On a steerable drive wheel, a coil of seven leads ends at a clip that must stay still while the frame beneath turns 120 degrees each way. Design the arm that holds it. Heights are from the floor and distances from the steering axis. The arm stands on the fixed ring, in a pocket 38 mm wide whose floor is at 125 and runs from 224 to 238. Two M4 threads lie at 230.5, 8 mm either side of the arm's centre line. The vehicle's plate covers the ring at 130, from 220 outward. Turning parts pass the arm at up to 135, and beyond 200 at up to 122; within 80 a mast and leads rise higher. The clip needs a flat face at 150 and an M5 thread at 152.5, and holds the leads at 137.5. The coil's inner lap, 18 mm thick, crosses at about 100 and needs support. Allow for a 100 N downward tug at the clip. We need 300 a year, for indoor use.

The arm has to slip out from under the vehicle's plate, rise through its opening and reach inward over moving parts. One strip of 4 mm S355, 30 mm wide, does this with two folds.

The foot's top is at 129, 1 mm under the plate, so its two M4 screws are countersunk. The riser's outer face is at 217, and the fold below it clears the plate's edge by just over 0.8 mm. The upper leg lies between 146 and 150, well above the turning parts beneath it, and runs in to 85 so that the inner lap rests on it too. The lower fold comes down to 125, 3 mm above the parts that pass there. The inner lap rubs on the upper leg's top edges as the frame turns, and leaves the arm over a corner of its tip. Square edges would chafe the leads there, and the coating is thinnest on them. So the strip's upper edges are rounded to 1 mm, from the tip over both folds to the heel, and the tip's corners to 5 mm.

A 100 N pull on the leads acts 86.5 mm from the ring's inner edge. The strip there, with its edges rounded, sees 8,650 N mm / 79 mm³ = 109 N/mm², far below yield. The clip's M5 thread is tapped straight into the sheet. Laser cutting and folding need no special tool, a hand-held edge mill rounds the flat blank in between, and powder coating protects the steel.

CAD program (OpenSCAD, mm):

```openscad
// Cable arm.

$fn = 96;
eps = 0.01;

CLEAR = [[3, 3.4], [4, 4.5], [5, 5.5], [6, 6.6], [8, 9]];
SUNK_HEAD = 2.24;  // ISO 10642, times the thread
PLATE = 4;
CLIP_SCREW_X = 15;
ARM_W = 30;
ARM_FOOT_Z = 125;
ARM_TOP = 150;
ARM_X = [85, 217, 237.5];
ARM_EDGE = 1;  // the coil's inner lap rubs here
ARM_CORNER = 5;
ARM_SCREWS = [[230.5, -8], [230.5, 8]];
COIL_AT = [76, -36];
COIL_LAPS = [43.5, 61.5];
ARM_CLIP_AT = [COIL_AT[0] + COIL_LAPS[1], 0];
ARM_CLIP_SCREW = [ARM_CLIP_AT[0] + CLIP_SCREW_X, ARM_CLIP_AT[1]];

BEND_IN = PLATE;  // inside radius of the folds
BEND_OUT = BEND_IN + PLATE;

tip = ARM_X[0];
riser = ARM_X[1];
heel = ARM_X[2];

turn = 90 / ($fn / 4);  // angle of a facet in the corners and folds
edge_turn = 90 / 8;     // angle of a facet in the rounded edge

// The side of the plate, from its lower face up: [inset, height].
side = concat(
    [[0, 0]],
    [for (a = [0:edge_turn:90])
        [ARM_EDGE * (1 - cos(a)), PLATE - ARM_EDGE + ARM_EDGE * sin(a)]]
);

// The side's points at each step along the strip, from the tip to the heel.
tip_corner = [for (a = [0:turn:90]) [for (p = side)
    let (r = ARM_CORNER - p[0])
    [tip + ARM_CORNER - r * cos(a),
     ARM_W / 2 - ARM_CORNER + r * sin(a),
     ARM_TOP - PLATE + p[1]]]];

upper_bend = [for (a = [0:turn:90]) [for (p = side)
    let (r = BEND_IN + p[1])
    [riser - BEND_OUT + r * sin(a),
     ARM_W / 2 - p[0],
     ARM_TOP - BEND_OUT + r * cos(a)]]];

lower_bend = [for (a = [0:turn:90]) [for (p = side)
    let (r = BEND_OUT - p[1])
    [riser + BEND_IN - r * cos(a),
     ARM_W / 2 - p[0],
     ARM_FOOT_Z + BEND_OUT - r * sin(a)]]];

heel_end = [[for (p = side) [heel, ARM_W / 2 - p[0], ARM_FOOT_Z + p[1]]]];

// A strip of plate, skinned over its sides and their mirror images.
module strip(sides) {
    m = len(sides[0]);
    n = 2 * m;
    last = (len(sides) - 1) * n;

    points = [for (s = sides) for (k = [0:n - 1])
        k < m ? s[k] : [s[n - 1 - k][0], -s[n - 1 - k][1], s[n - 1 - k][2]]];

    skin = [for (j = [0:len(sides) - 2]) for (k = [0:n - 1])
        let (a = j * n + k, b = j * n + (k + 1) % n)
        for (f = [[a, a + n, b + n], [a, b + n, b]]) f];

    start = [for (k = [0:m - 2])
        for (f = [[k, k + 1, n - 2 - k], [k, n - 2 - k, n - 1 - k]]) f];

    end = [for (f = start) [last + f[2], last + f[1], last + f[0]]];

    polyhedron(points = points, faces = concat(skin, start, end), convexity = 6);
}

module bore(d, depth) {
    translate([0, 0, -depth - eps]) cylinder(d = d, h = depth + 2 * eps);
}

module countersunk(d, depth) {
    head = SUNK_HEAD * d / 2;
    bore(lookup(d, CLEAR), depth);
    translate([0, 0, -head]) cylinder(r1 = 0, r2 = head + eps, h = head + eps);
}

difference() {
    strip(concat(tip_corner, upper_bend, lower_bend, heel_end));
    for (p = ARM_SCREWS)
        translate([p[0], p[1], ARM_FOOT_Z + PLATE]) countersunk(4, PLATE);
    translate([ARM_CLIP_SCREW[0], ARM_CLIP_SCREW[1], ARM_TOP]) bore(5, PLATE);
}
```
